Three support arms on a fixture cart fold down side by side, 70 mm apart, and need something softer than painted steel to lie on. Measured from their common pivot axis, the flat steel bar beneath lies 25 mm lower and ends 56 mm inboard, while the hinge lugs on it reach 18 mm inboard; each arm is a 22 mm round tube that should come to rest 8° below level. An arm weighs about 2 kg and is sometimes dropped, the hall is dusty with some oil, and 80 are needed a year.

The arm's resting angle gives the thickness. At the bar's inner edge, 56 mm from the pivot, the tube's underside lies 56 x tan 8° + 11 / cos 8° = 19 mm below the axis. The bar is 25 mm below it, so the pad is 6 mm thick.

Polypropylene spares the paint, takes knocks and doesn't mind oil. One strip of 33 x 210 mm serves all three arms. It starts 5 mm clear of the lugs and ends flush with the bar, where the tubes touch it.

It is laser-cut from sheet, then drilled and countersunk for two M5 screws. These stand 90 mm either side of the middle. The outer tubes cover 59 to 81 mm, so no arm lands on a screw head.

CAD program (FreeCAD, mm):

```python
"""Middle rest pad. The origin is the middle of its underside, 39.5 mm inboard of the arms' pivot axis and 25 mm below it."""

import FreeCAD as App
import Part
from FreeCAD import Vector

PAD_T = 6
ARM_PITCH = 70
BAR_IN = 56
LUG_W = 36
CLEAR = {3: 3.4, 4: 4.5, 5: 5.5, 6: 6.6, 8: 9, 10: 11}
SINK = {4: 8.96, 5: 11.2}  # heads of ISO 10642


def rounded(length, width, radius, thickness):
    box = Part.makeBox(length, width, thickness, Vector(-length / 2, -width / 2, 0))
    corners = [
        e for e in box.Edges
        if e.BoundBox.ZLength > thickness / 2
    ]
    return box.makeFillet(radius, corners)


def countersunk(shape, size, points, top=PAD_T):
    hole_r = CLEAR[size] / 2
    sink_r = SINK[size] / 2
    sink_depth = sink_r - hole_r  # 90 degree head
    for x, y in points:
        hole = Part.makeCylinder(hole_r, top + 1, Vector(x, y, -1))
        sink = Part.makeCone(hole_r, sink_r, sink_depth, Vector(x, y, top - sink_depth))
        shape = shape.cut(hole).cut(sink)
    return shape


REST_W = BAR_IN - LUG_W / 2 - 5


def rest_screws(bays, x):
    return [(x, hand * (bays * ARM_PITCH / 2 - 15)) for hand in (-1, 1)]


bays = 3

pad = rounded(REST_W, bays * ARM_PITCH, 3, PAD_T)
pad = countersunk(pad, 5, rest_screws(bays, 0))

result = pad
Part.show(result)
```
